In a small delivery rover, an upright frame divides the parcel hold from the loading deck and carries the front cover's hinges. Heights are from the floor's top, widths from the centre line.

- A parcel 190 wide, 100 high and 3 kg slides in at height 61 and comes to rest at 51. It must not slide back out in a stop of 2.5 m/s², and two fingers of each hand must reach its sides.
- Side walls: 8 thick, 244 apart, with 60.2 x 8.2 slots centred at height 92.
- Floor: 8 deep, with slots 24.6 x 8.6 at ±100.
- Cargo floor: tenons 24 x 6 at ±100, from height 45.
- Roof: underside at 184, with notches 42.2 wide at ±42. Hinge knuckles fill them from height 187.5 up.
- Hinges: M3 at ±29 and ±55, height 174.5; together they resist with 1.0 N m.
- Cables cross below height 40.
- Two a year. All sizes in mm.

The frame must leave a large opening and still tie floor, walls and roof together. Laser-cut 8 mm plywood with tabs on all four sides does this, glued to the walls, cargo floor and roof. Its feet stand dry in the floor.

The portal is 200 x 106 mm, which leaves 5 mm on each side of the parcel and 6 mm above. It starts at height 61, so the parcel drops 10 mm behind a sill. The sill takes 3 × 2.5 = 7.5 N in a stop.

Finger notches 20 mm deep and 54 mm high leave 25 mm beside a centred parcel. They would leave only 2 mm of jamb inside the wall. I put them level with the 60 mm side tabs, so about 10 mm remains, held in the wall's slot.

The header is 17 mm high, with the hinge holes near its middle. The top tabs rise only 3 mm, to clear the knuckles. An arch 164 mm wide and 40 mm high passes the cables.

The part in CadQuery (millimetres):

```python
"""Bulkhead. A portal frame under the roof's edge, which carries the hinges; its sill holds the parcel back, and its jambs are notched for the fingers."""

import math
import cadquery as cq


def sin(degrees):
    return math.sin(math.radians(degrees))


def cos(degrees):
    return math.cos(math.radians(degrees))


SIDES = (-1, 1)  # right, left
PLY = 8  # the sheet in hand; the slots in walls and floor must suit it
THIN_PLY = 6
PLAY = 0.2  # of a tab in its slot
LIFT_PLAY = 0.6  # of the dry tabs by which the body stands on the floor
CLEAR = {2.5: 2.9, 3: 3.4, 4: 4.5}  # clearance hole by screw
BASE_Z = 75
BASE_TOP = BASE_Z + PLY
FLOOR_TOP = BASE_TOP + PLY
BODY_W = 260
BODY_H = 200
INNER_W = BODY_W - 2 * PLY
INNER_H = BODY_H - 2 * PLY
ROOF_TOP = BASE_TOP + BODY_H
ROOF_FRONT = 64
SLOPE = 37
BULKHEAD_X = 58
BULKHEAD_FACE = BULKHEAD_X + PLY / 2
SIDE_TAB = 60  # the bulkhead's, halfway up the side wall
TOP_TAB, TOP_TAB_Y, TOP_TAB_H = 42, 42, 3  # the hinges' knuckles lie over them, in the roof's notches
TENON = 24
JAMB_Y = 100
PORTAL_W, PORTAL_H, PORTAL_R = 200, 106, 10  # for a parcel of 240 x 190 x 100
JAMB_NOTCH, JAMB_NOTCH_R, JAMB_EDGE_R = (20, 54), 15, 2  # for two fingers on each side of the parcel, which lift it over the sill
ARCH = (164, 40)  # over the cables between the two bays
SPACER_H = 45
SILL = 10  # the parcel slides over the front deck and drops behind this step, which keeps it off the hood
CARGO_Z = FLOOR_TOP + SPACER_H
CARGO_TOP = CARGO_Z + THIN_PLY
SILL_TOP = CARGO_TOP + SILL
HINGE_LEAF = 1.5
HINGE_HOLE = 16
HINGE_PITCH = 26
HINGE_X = BULKHEAD_FACE + HINGE_LEAF
HINGE_Z = ROOF_TOP - (HINGE_LEAF - (ROOF_FRONT - HINGE_X) * sin(SLOPE)) / cos(SLOPE)
HINGE_HOLES_Y = [side * TOP_TAB_Y + k * HINGE_PITCH / 2 for side in SIDES for k in SIDES]

jamb_notches = (
    cq.Workplane("XY")
    .center(0, INNER_H / 2)
    .rect(PORTAL_W + 2 * JAMB_NOTCH[0], JAMB_NOTCH[1])
    .extrude(PLY)
    .edges("|Z")
    .fillet(JAMB_NOTCH_R)
)
portal = (
    cq.Workplane("XY")
    .center(0, SILL_TOP - FLOOR_TOP + PORTAL_H / 2)
    .rect(PORTAL_W, PORTAL_H)
    .extrude(PLY)
    .edges("|Z")
    .edges(">Y")
    .fillet(PORTAL_R)
    .union(jamb_notches)
    .edges("|Z")
    .filter(
        lambda e: abs(abs(e.Center().x) - PORTAL_W / 2) < 0.01
        and abs(abs(e.Center().y - INNER_H / 2) - JAMB_NOTCH[1] / 2) < 0.01
    )
    .fillet(JAMB_EDGE_R)
)
arch = (
    cq.Workplane("XY")
    .rect(ARCH[0], 2 * ARCH[1])
    .extrude(PLY)
    .edges("|Z")
    .fillet(5)
)
bulkhead = (
    cq.Workplane("XY")
    .pushPoints([(0, INNER_H / 2)])
    .rect(INNER_W, INNER_H)
    .extrude(PLY)
    .pushPoints([(0, INNER_H / 2)])
    .rect(BODY_W, SIDE_TAB)
    .extrude(PLY)
    .pushPoints([(side * TOP_TAB_Y, INNER_H) for side in SIDES])
    .rect(TOP_TAB, 2 * TOP_TAB_H)
    .extrude(PLY)
    .pushPoints([(side * JAMB_Y, 0) for side in SIDES])
    .rect(TENON, 2 * (PLY - LIFT_PLAY))
    .extrude(PLY)
    .pushPoints([(side * JAMB_Y, SPACER_H + THIN_PLY / 2) for side in SIDES])
    .rect(TENON + PLAY, THIN_PLY + PLAY)
    .cutBlind(PLY)
    .cut(arch)
    .cut(portal)
    .pushPoints([(y, HINGE_Z - HINGE_HOLE - FLOOR_TOP) for y in HINGE_HOLES_Y])
    .circle(CLEAR[3] / 2)
    .cutBlind(PLY)
)

result = bulkhead
```
